Four keys on a pipette's handle each press a snap dome on the circuit board behind them. We need one part between board and keys that holds all four out against the shell, so that none rattles or rests on its dome. 10,000 a year.

Datum is the centre of the middle dome. Its neighbours sit 6.9 mm to the left and right, the fourth 10.8 mm above. Each dome is 4 mm across and snaps at 3 N.

The keys' rear flanges stand 1.1 mm off the board at rest and 0.75 mm when pressed. Each is a rim 1.55 mm wide round a hollow key. Together they reach from 4.5 mm below the datum to 17.3 mm above. Their half width is 11.3 mm near the foot, 9 mm at 6.1 mm up and 6.7 mm at 11.5 mm up.

The display's edge lies 5.5 mm below the datum. Two shell ribs touch the board 9.7 mm either side of the centre line, 9 mm up. A key may take 5 N at most, dome included.

One sheet of foam serves all four keys, since their flanges lie at one height. It is a flat outline with round holes, so a steel-rule die cuts it in one stroke.

The foam is 1.5 mm thick. In the 1.1 mm gap it is squeezed by 0.4 mm, which presses each key outwards at rest. A pressed key takes it to 0.75 mm, half its thickness. The dome needs 3 N of the 5 N, which leaves 2 N for the foam. The fourth key's rim is the largest and bears on about 65 mm², so the foam may press with 0.03 N/mm² at most when squeezed to half. Soft open-cell polyurethane foam stays below that; closed-cell rubber sponge is too stiff.

Four holes of 4.2 mm ring the 4 mm domes with 0.1 mm all round. Die-cutting and laying by hand can shift a hole by some 0.4 mm, so the foam may lap a dome's rim by 0.3 mm. That is about 1 mm² of foam, which adds some 0.03 N and does not blur the 3 N snap. The narrowest web, between an outer hole and the edge, is 1.5 mm.

The outline tapers upwards with the flanges. Its foot stays 0.5 mm clear of the display, and its sloping sides pass inside the two shell ribs. The corners are rounded by 1.5 mm.

The model, in FreeCAD:

```python
"""Key gasket, seen from the keys: x to the right, y up, z out from the board.

The origin lies on the board, 77.5 mm below the centre of the middle dome.
"""

import FreeCAD as App
import Part
from FreeCAD import Vector

GASKET_T = 1.5
GASKET_HOLE = 4.2
GASKET = [(10.6, 72.5), (10.5, 79), (9, 85), (3.6, 94.2)]
DOMES = {"left": (-6.9, 77.5), "middle": (0, 77.5), "right": (6.9, 77.5), "eject": (0, 88.3)}


def mirrored(half):
    return half + [(-x, y) for x, y in half[::-1]]


points = [Vector(x, y, 0) for x, y in mirrored(GASKET)]
outline = Part.Face(Part.makePolygon(points + points[:1]))
gasket = outline.extrude(Vector(0, 0, GASKET_T))
corners = [e for e in gasket.Edges if e.BoundBox.ZLength > GASKET_T / 2]
gasket = gasket.makeFillet(1.5, corners)

holes = [Part.makeCylinder(GASKET_HOLE / 2, GASKET_T, Vector(x, y, 0)) for x, y in DOMES.values()]
gasket = gasket.cut(holes)

result = gasket
Part.show(result)
```
